A stool's swivel has two steel plates that must stay together for life and still turn freely. This pin holds them through their middles. Datum: the outer face of the upper plate, measuring downwards.
- Both plates have 13 mm holes. The lower plate's outer face is at 4.4 mm. Balls centre the plates, so the pin must take no side load.
- Above the upper plate lies a wave washer, 13 mm bore, 24 mm outside, which works in a 0.7 mm space.
- Below the lower plate come a nylon washer, 13 mm bore and 2.5 mm thick, then a steel one, 8.4 mm bore, 24 mm outside and 2 mm thick.
- Room: pockets 28 mm across, up to 7 mm above the datum and down to 13 mm below it.
- Pull: 160 N from a sitter near the edge, plus 100 N from the wave washer.
- Dry indoor use. 20,000 a year.

Closing the pin must not squeeze the swivel, so a shoulder fixes the space: 0.7 + 4.4 + 2.5 = 7.6 mm. The steel washer is clamped against the shoulder's end, not against the nylon.

The shoulder is 12.5 mm across, 0.25 mm clear all round in the plates. It steps down to an 8.2 mm tail, which leaves a ledge of 67 mm² under the washer to take the closing force. In use the stress is small: 260 N on the tail's 53 mm² is 5 MPa.

At this volume I have it cold headed from C10C, which is soft enough to form the head and later the tail, and zinc plated. The head is 24 mm across, 1.9 times the shoulder, and covers the wave washer. The tail is rolled down to 12 mm across and 2.5 mm high. The root under the head is only R0.2, so it stays inside the washer's bore.

The model, in CadQuery:

```python
"""Rivet. As set; the head bears at z = 0, which is 0.7 mm above the brief's datum, and +z points down, towards the tail."""

import cadquery as cq

PLATE_T = 1.2
BALL_D = 8
HUB_H = 4.2
RIVET_HEAD_D, RIVET_HEAD_H, SHOULDER_D, TAIL_D, UPSET_D, UPSET_H = 24, 3.5, 12.5, 8.2, 12, 2.5
RIVET_EDGE, RIVET_ROOT = 0.5, 0.2
THRUST_WASHER = 13, 24, 2.5  # nylon M12: bore, outside, thickness
SPRING_FITTED = 0.7
RIVET_WASHER = 8.4, 24, 2  # ISO 7093 M8
SWIVEL_HALF = PLATE_T + BALL_D / 2
HUB_BACK = SWIVEL_HALF - HUB_H + PLATE_T
SHOULDER_L = THRUST_WASHER[2] + 2 * HUB_BACK + SPRING_FITTED

root_r = SHOULDER_D / 2 + 1
root = cq.selectors.BoxSelector((-root_r, -root_r, -0.1), (root_r, root_r, 0.1), boundingbox=True)

result = (
    cq.Workplane("XY", origin=(0, 0, -RIVET_HEAD_H))
    .circle(RIVET_HEAD_D / 2)
    .extrude(RIVET_HEAD_H)
    .faces(">Z")
    .workplane()
    .circle(SHOULDER_D / 2)
    .extrude(SHOULDER_L)
    .faces(">Z")
    .workplane()
    .circle(TAIL_D / 2)
    .extrude(RIVET_WASHER[2])
    .faces(">Z")
    .workplane()
    .circle(UPSET_D / 2)
    .extrude(UPSET_H)
    .faces("<Z or >Z")
    .edges()
    .fillet(RIVET_EDGE)
    .edges(root)
    .fillet(RIVET_ROOT)
)
```
